This part closes the back of the gripper's drive and joins the gripper to the wrist. Take the seam with the drive's case as zero and measure backward. Angles run anticlockwise, seen from the case.

The case is 56 mm outside and 47 mm in the bore, with four M2 threads on a 25.4 mm radius at 45°. A 44 mm driver board lies at the seam, with four holes for M3 on a 19 mm radius at 45°. Its wires reach back 5.4 mm. Case wires arrive on a 25.75 mm radius round 90° and at -75°, and a plug 10.5 mm wide enters at 180°.

The wrist's output hub is a disc 44.96 mm across, from 6 to 13 mm. It has radial M3 threads at 9.4 mm, at 0, 105, 180 and 270°. The wrist's fixed face lies at 14 mm and must not be touched.

The joint carries 7.3 N m of peak torque and 2.1 N m of bending. Yearly need: 2,000.

The hub can close the board's room itself, so this lid needs no floor. It is a 6061-T6 ring turned from tube, with a skirt of 45 mm bore that slips over the hub. The hub stops against four bosses, 6 mm behind the seam, whose other ends carry the board.

Four countersunk M3 holes in the 5.5 mm skirt meet the hub's threads. At peak torque each screw takes 7.3 / 4 / 0.0225 = 81 N. The uneven angle of one screw lets the gripper go on one way only. The skirt ends at 13.5 mm, 0.5 mm short of the wrist's fixed face.

Milling opens three 15 mm windows and one of 8 mm, all 5 mm deep; the one at 180° takes the plug. Notches pass the case wires.

The M2 screws are reached through 4.2 mm wells along the skirt. These leave only 0.5 mm of metal outside, so that wall is the place to watch in machining.

The part in OpenSCAD (millimetres):

```openscad
// Gripper lid. The seam lies at z = 0 and the case above it, so that depths measured backward are negative here.

$fn = 192;
eps = 0.01;

SLIP = 0.02;  // off a spigot's radius
EDGE = 0.3;
CLEAR_2 = 2.4;
CLEAR_3 = 3.4;
SUNK_HEAD = 2.24;  // ISO 10642, times the thread's diameter
MODULE_R = 28;
ROOM_R = 23.5;
LID_DEPTH = 9;
LID_FLOOR = 3;
LID_SPIGOT = 1;
LID_ROOM_R = 22.3;
LID_BOSS_R = 3.5;
LID_BOSS_FILLET = 2.2;
LID_MOUNT_R = 19;
LID_MOUNT_D = 3;
LID_SCREW_R = 25.4;
LID_HEAD_D = 4.2;
WINDOW = [15, 5];  // for the plugs: wide, deep; the narrower one on the gripper
VENT = 8;
LEAD_R = 25.75;  // the leads pass the rotor inside the case's wall, in holes of this size
LEAD_WAY = 2.5;
PHASE_ANGLE = 90;
PHASE_PITCH = 7.5;
SIGNAL_ANGLE = -75;
HUB_R = 22.5;
HUB_THICK = 7;
HUB_SCREW_Z = 3.6;
HUB_SCREWS = [0, 90, 180, 285];  // one stands off its quarter, so that the gripper fits one way only
COLLAR_GAP = 0.5;
GRIP_CLOCK = 180;  // the module's socket lies on the side of the wrist's

LID_INSIDE = LID_FLOOR - LID_DEPTH;
LID_SEAT = 2.2 - LID_DEPTH;
SKIRT = LID_INSIDE - HUB_THICK;
SKIRT_END = SKIRT - COLLAR_GAP;
SPIGOT_R = ROOM_R - SLIP;

module around(r, count, start = 0) {
    for (k = [0 : count - 1])
        rotate(start + k * 360 / count) translate([r, 0, 0]) children();
}

module slot(start, end, width) {
    hull()
        for (p = [start, end])
            translate(p) circle(d = width);
}

// A pocket from above.
module sunk(high, low) {
    translate([0, 0, low]) linear_extrude(high - low + eps) children();
}

module wall() {
    rotate_extrude()
        polygon([
            [HUB_R, LID_INSIDE],
            [HUB_R, SKIRT_END + EDGE],
            [HUB_R + EDGE, SKIRT_END],
            [MODULE_R - EDGE, SKIRT_END],
            [MODULE_R, SKIRT_END + EDGE],
            [MODULE_R, -EDGE],
            [MODULE_R - EDGE, 0],
            [SPIGOT_R, 0],
            [SPIGOT_R, LID_SPIGOT - EDGE],
            [SPIGOT_R - EDGE, LID_SPIGOT],
            [LID_ROOM_R, LID_SPIGOT],
            [LID_ROOM_R, LID_INSIDE]
        ]);
}

// A boss along x, with fillets where it meets the wall of the board's room.
module boss() {
    y = LID_BOSS_R + LID_BOSS_FILLET;
    r = LID_ROOM_R - LID_BOSS_FILLET;
    x = sqrt(r * r - y * y);
    k = (LID_ROOM_R + 1) / r;  // the root ends inside the wall

    translate([LID_MOUNT_R, 0]) {
        circle(LID_BOSS_R);
        translate([0, -LID_BOSS_R]) square([LID_BOSS_R, 2 * LID_BOSS_R]);
    }
    difference() {
        polygon([[x, -y], [k * x, -k * y], [k * x, k * y], [x, y]]);
        for (side = [-1, 1])
            translate([x, side * y]) circle(LID_BOSS_FILLET);
    }
}

// They take the leads from the case's holes round the board's rim.
module lead_notches() {
    reach = LEAD_R + LEAD_WAY / 2;
    half = LEAD_R * sin(PHASE_PITCH) + LEAD_WAY / 2 + EDGE;

    rotate(PHASE_ANGLE)
        offset(r = 1.6) offset(delta = -1.6)
            translate([LID_ROOM_R - 4, -half])
                square([reach - LID_ROOM_R + 4, 2 * half]);
    rotate(SIGNAL_ANGLE)
        slot([LID_ROOM_R - 3, 0], [reach - 1.7, 0], 3.4);
}

module gripper_windows() {
    square([WINDOW[0], 4 * MODULE_R], center = true);
    translate([-2 * MODULE_R, -WINDOW[0] / 2]) square([2 * MODULE_R, WINDOW[0]]);
    translate([0, -VENT / 2]) square([2 * MODULE_R, VENT]);
}

// Screws from behind, with their heads sunk into the skirt.
module lid_screw_hole() {
    translate([0, 0, SKIRT_END - eps])
        cylinder(d = LID_HEAD_D, h = LID_SEAT - SKIRT_END + eps);
    translate([0, 0, LID_SEAT - eps])
        cylinder(d = CLEAR_2, h = -LID_SEAT + 2 * eps);
}

// A countersunk hole from the rim inward, along -x.
module skirt_hole() {
    r = CLEAR_3 / 2;
    sink = SUNK_HEAD * 3 / 2;

    translate([MODULE_R, 0, SKIRT + HUB_SCREW_Z]) rotate([0, -90, 0]) {
        cylinder(r = r, h = MODULE_R - HUB_R + 0.2);
        translate([0, 0, -eps])
            cylinder(r1 = sink + eps, r2 = r, h = sink - r + eps);
    }
}

difference() {
    union() {
        wall();
        translate([0, 0, LID_INSIDE])
            linear_extrude(-LID_INSIDE)
                around(0, 4, 45) boss();
    }

    sunk(LID_SPIGOT, -WINDOW[1]) {
        gripper_windows();
        lead_notches();
    }

    around(LID_SCREW_R, 4, 45) lid_screw_hole();

    around(LID_MOUNT_R, 4, 45)
        translate([0, 0, LID_INSIDE - eps])
            cylinder(d = LID_MOUNT_D, h = -LID_INSIDE + 2 * eps);

    for (a = HUB_SCREWS)
        rotate(a - GRIP_CLOCK) skirt_hole();
}
```
